We need the moving table of a linear slide: 50 kg payload, 1,900 N thrust at stall. Datum: its middle, x away from the motor, z up from the guide blocks' tops.

- Four blocks, 42 wide, at x ±39, y ±68; M5 threads 16 either side across the travel. Those at y −68 set the line.
- Ball screw, 16 mm, at z −10.
- Nut housing, 50 wide, x 21 to 55, top with a 56 mm wide shim at z 9: M4 at x 29, 44, y ±19; 4 x 20 key across at x 42.5. The nut must find the screw's line sideways. Its flange reaches z 10, x 65; the nut's body, 28 mm across, reaches z 4, x 15.
- Stop fork, 48 wide, x −75 to −57, top z 11: M4 at x −69, y ±15; 4 mm dowel at x −66. Its flag reaches z 4, x −55.5, y −27.8.
- Payload: M6 on a 25 mm grid out to x ±50, y ±75, less the four at x ±25, y ±25, and four more at x ±62.5, y ±62.5; M4 on 50 and 90 circles. Its screws must not reach the ball screw.

Fixed parts rise to z 18.2. Make 200 yearly.

Fixed parts at z 18.2 set the height: a 20 mm plate lets an overhanging payload pass. At 150 x 180 mm it covers the blocks, whose outer sides are at y ±89. It is milled from 6061-T6 in two set-ups, with every face underneath cut in one of them.

A channel 57 mm wide clears the screw, the nut and the fork's flag. It is 5 mm deep in general, 9 mm over the nut housing and 11 mm over fork and flange, where 9 mm of plate remains. A ledge 2 mm high at y −47 bears on the inner sides of the two blocks that set the line.

The keyway is 22 mm long for a 20 mm key. The nut can shift across the travel until its screws are tightened, while thrust still goes into the key. Payload threads are blind, 9 mm deep for M6 and 6 mm for M4. Over the nut housing the M6 holes go through 11 mm of plate, and the shim closes them. Screw heads lie below the top face.

CAD program (build123d, mm):

```python
"""Short carriage."""

import math
from dataclasses import dataclass
from functools import cache
from build123d import *

@dataclass(frozen=True)
class Stage:
    name: str
    origin: tuple
    length: float  # of the base
    stroke: float
    grams: float
    carriage: float  # length along the travel
    at: float
    feet: tuple
    rail_screws: int
    rail_h: float
    guide_h: float  # rail's underside to the block's top
    guide_gap: float  # rail's underside to the block's underside
    guide_w: float
    guide_steel: float  # length of the block's steel body
    guide_l: float  # length over the end seals
    guide_x: float  # from the carriage's middle
    guide_holes: tuple  # along the block
    bracket_w: float
    bracket_z: tuple  # the motor plate's lower and upper edge

    @property
    def seat(self):
        return CARRIAGE_Z - self.guide_h

    @property
    def rail_l(self):
        return RAIL_PITCH * (self.rail_screws - 1) + 2 * RAIL_END

    @property
    def far_x(self):
        return self.length - FAR_L

    @property
    def travel(self):
        first = FIXED_X + FIXED_L + BUFFER_H + self.carriage / 2 - self.at
        return [first, first + self.stroke + 2 * RESERVE]


SHORT = Stage("Short", origin=(0, 0, 0), length=900, stroke=600, grams=20000, carriage=150, at=440, feet=tuple(range(50, 900, 200)), rail_screws=13, rail_h=15.5,
              guide_h=28, guide_gap=6, guide_w=42, guide_steel=29, guide_l=50, guide_x=39, guide_holes=(0,), bracket_w=173, bracket_z=(1, 71))
RESERVE = 12
EDGE = 0.4  # broken edges
PITCH = {3: 0.5, 4: 0.7, 5: 0.8, 6: 1}
CORE = {3: 2.5, 4: 3.3, 5: 4.2, 6: 5}
CLEAR = {3: 3.4, 4: 4.5, 5: 5.5, 6: 6.6}
SINK = {3: 6, 4: 8, 5: 9.5, 6: 11}
POINT = 140  # carbide drills
UNDER_TAP = 3  # pitches drilled past a blind thread
RAIL_Y = 68
RAIL_PITCH = 60
RAIL_END = 23
GUIDE_ACROSS = 32
CARRIAGE_W, CARRIAGE_T, CARRIAGE_Z = 180, 20, 53
CARRIAGE_CORNER = 1
GRID, SMALL_CIRCLES, SHORT_CORNER_HOLE = 25, (50, 90), 62.5
USER_THREAD = {6: 9, 4: 6}  # how far a payload's screw may go into any hole; none opens onto the ball screw
CHANNEL_W, CHANNEL_H, BAY_R = 57, 5, 6  # over the screw
BAY_H, SEAT_H = 11, 9  # the channel is deeper at stop fork and nut flange, and at the nut housing
LEDGE_W, LEDGE_H = 6, 2  # reference edge for the master rail's blocks
CARRIAGE_SINK = {4: 4.5, 5: 5.2}
HOUSING_L = 34
HOUSING_INSET = 20  # from the carriage's far end to the flange face, from which the places along the housing count
HOUSING_HOLES_X, HOUSING_HOLES_Y = (11, 26), 19
KEY_X = 12.5
KEY_W = 4
KEYWAY_L = 22
KEYWAY_DEPTH = 2.5
KEYWAY_PLAY = 0.03
SHIM_W = 56
FORK_T = 18
FORK_HOLES_X = 6
FORK_HOLES_Y = 15
BUFFER_H = 8
FIXED_X = 42
FIXED_L = 30
FAR_L = 20
DOWEL_D, DOWEL_L, DOWEL_DEPTH = 4, 12, 7
DOWEL_SLIP = 0.03
DOWEL_SOCKET = DOWEL_L - DOWEL_DEPTH + 1
UP = (Align.CENTER, Align.CENTER, Align.MIN)
DOWN = (Align.CENTER, Align.CENTER, Align.MAX)
BOTH = (-1, 1)


def turned(*outline):
    """A body of revolution about z from (radius, z) corners."""
    with BuildPart() as body:
        with BuildSketch(Plane.XZ):
            with BuildLine():
                Polyline(*outline, close=True)
            make_face()
        revolve(axis=Axis.Z)
    return body.part


def point(d):
    return d / 2 / math.tan(math.radians(POINT / 2))


def drilled_depth(m, thread):
    return thread + UNDER_TAP * PITCH[m]


@cache
def tapped(m, thread):
    """A blind tapped hole that goes down from z = 0."""
    depth = drilled_depth(m, thread)
    return turned((0, 0), (m / 2, 0), (m / 2, -thread), (CORE[m] / 2, -thread), (CORE[m] / 2, -depth), (0, -depth - point(CORE[m])))


@cache
def reamed(d, depth):
    """A blind dowel hole that goes down from z = 0; the drill runs 1 deeper than the reamer."""
    core = DOWEL_D - 0.2
    return turned((0, 0), (d / 2 + 0.3, 0), (d / 2, -0.3), (d / 2, -depth), (core / 2, -depth), (core / 2, -depth - 1), (0, -depth - 1 - point(core)))


def blind_slot(length, width, depth):
    """It lies along x and goes down from z = 0, with a lead-in."""
    with BuildPart() as slot:
        with BuildSketch():
            SlotOverall(length, width)
        extrude(amount=-depth)
        with BuildSketch():
            SlotOverall(length + 0.6, width + 0.6)
        extrude(amount=-0.3, taper=45)
    return slot.part


def square(side):
    return [(u * side / 2, v * side / 2) for u, v in ((-1, -1), (1, -1), (1, 1), (-1, 1))]


def polar(radius, degrees):
    return radius * math.cos(math.radians(degrees)), radius * math.sin(math.radians(degrees))


HOUSING_HOLES = [(x, side * HOUSING_HOLES_Y) for side in BOTH for x in HOUSING_HOLES_X]
FORK_HOLES = [(FORK_HOLES_X, side * FORK_HOLES_Y) for side in BOTH]
FORK_DOWEL_X = FORK_T / 2


def guide_places(stage):
    """The four blocks, from the carriage's middle."""
    return [(end * stage.guide_x, side * RAIL_Y) for side in BOTH for end in BOTH]


def guide_holes(stage):
    return [(x, side * GUIDE_ACROSS / 2) for x in stage.guide_holes for side in BOTH]


def housing_x(stage):
    """The nut housing's flange face, from the carriage's middle."""
    return stage.carriage / 2 - HOUSING_INSET


def bays(stage):
    """The channel's deeper parts, for fork, housing and flange: the carriage's end at which each is open, where it stops, and its depth."""
    end = stage.carriage / 2
    return [(-end, FORK_T + 1 - end, BAY_H), (end, housing_x(stage) - HOUSING_L - 1.5, SEAT_H), (end, housing_x(stage) - 1, BAY_H)]


def carriage_screws(stage):
    """Counterbored holes by screw size: M5 into the blocks, M4 into nut housing and fork."""
    return {5: [(x + u, y + v) for x, y in guide_places(stage) for u, v in guide_holes(stage)],
            4: [(housing_x(stage) - x, y) for x, y in HOUSING_HOLES] + [(x - stage.carriage / 2, y) for x, y in FORK_HOLES]}


def carriage_threads(stage):
    """The user's tapped holes by size."""
    left_out = [(GRID, GRID)] if stage is SHORT else [(GRID, 2 * GRID), (0, 3 * GRID), (GRID, 3 * GRID)]
    grid = [(i * GRID, j * GRID) for i in range(-2, 3) for j in range(-3, 4)[::1 if i % 2 else -1]]
    corners = square(2 * SHORT_CORNER_HOLE if stage is SHORT else 6 * GRID)
    return {6: [(x, y) for x, y in grid if (abs(x), abs(y)) not in left_out] + corners,
            4: [polar(d / 2, a) for d in SMALL_CIRCLES for a in range(45, 360, 90)]}


def over_shim(stage, hole):
    """Such a hole goes through; the shim closes it, 2 beyond the longest screw."""
    return 0 < housing_x(stage) - hole[0] < HOUSING_L and abs(hole[1]) < SHIM_W / 2


def ledge_y(stage):
    return stage.guide_w / 2 - RAIL_Y


stage = SHORT

with BuildPart() as part:
    Box(stage.carriage, CARRIAGE_W, CARRIAGE_T, align=UP)
    chamfer(part.edges().filter_by(Axis.Z), CARRIAGE_CORNER)
    chamfer(part.edges().group_by(Axis.Z)[-1], EDGE)
    with Locations((0, ledge_y(stage) + LEDGE_W / 2, 0)):
        Box(stage.carriage, LEDGE_W, LEDGE_H, align=DOWN)
    Box(stage.carriage, CHANNEL_W, CHANNEL_H, align=UP, mode=Mode.SUBTRACT)
    for end, stop, depth in bays(stage):
        with BuildSketch():
            with Locations((end, 0)):
                RectangleRounded(2 * abs(end - stop), CHANNEL_W, BAY_R)
        extrude(amount=depth, mode=Mode.SUBTRACT)
    with Locations(Location((housing_x(stage) - KEY_X, 0, SEAT_H), (180, 0, 90))):
        add(blind_slot(KEYWAY_L, KEY_W + KEYWAY_PLAY, KEYWAY_DEPTH), mode=Mode.SUBTRACT)
    with Locations(Location((FORK_DOWEL_X - stage.carriage / 2, 0, BAY_H), (180, 0, 0))):
        add(reamed(DOWEL_D + DOWEL_SLIP, DOWEL_SOCKET), mode=Mode.SUBTRACT)
    for m, holes in carriage_screws(stage).items():
        with Locations(*[(x, y, CARRIAGE_T) for x, y in holes]):
            CounterBoreHole(CLEAR[m] / 2, SINK[m] / 2, CARRIAGE_SINK[m], CARRIAGE_T)
    for m, holes in carriage_threads(stage).items():
        with Locations(*[(*h, CARRIAGE_T) for h in holes if not over_shim(stage, h)]):
            add(tapped(m, USER_THREAD[m]), mode=Mode.SUBTRACT)
        if through := [(*h, CARRIAGE_T) for h in holes if over_shim(stage, h)]:
            with Locations(*through):
                Hole(m / 2, CARRIAGE_T)

result = part.part
```
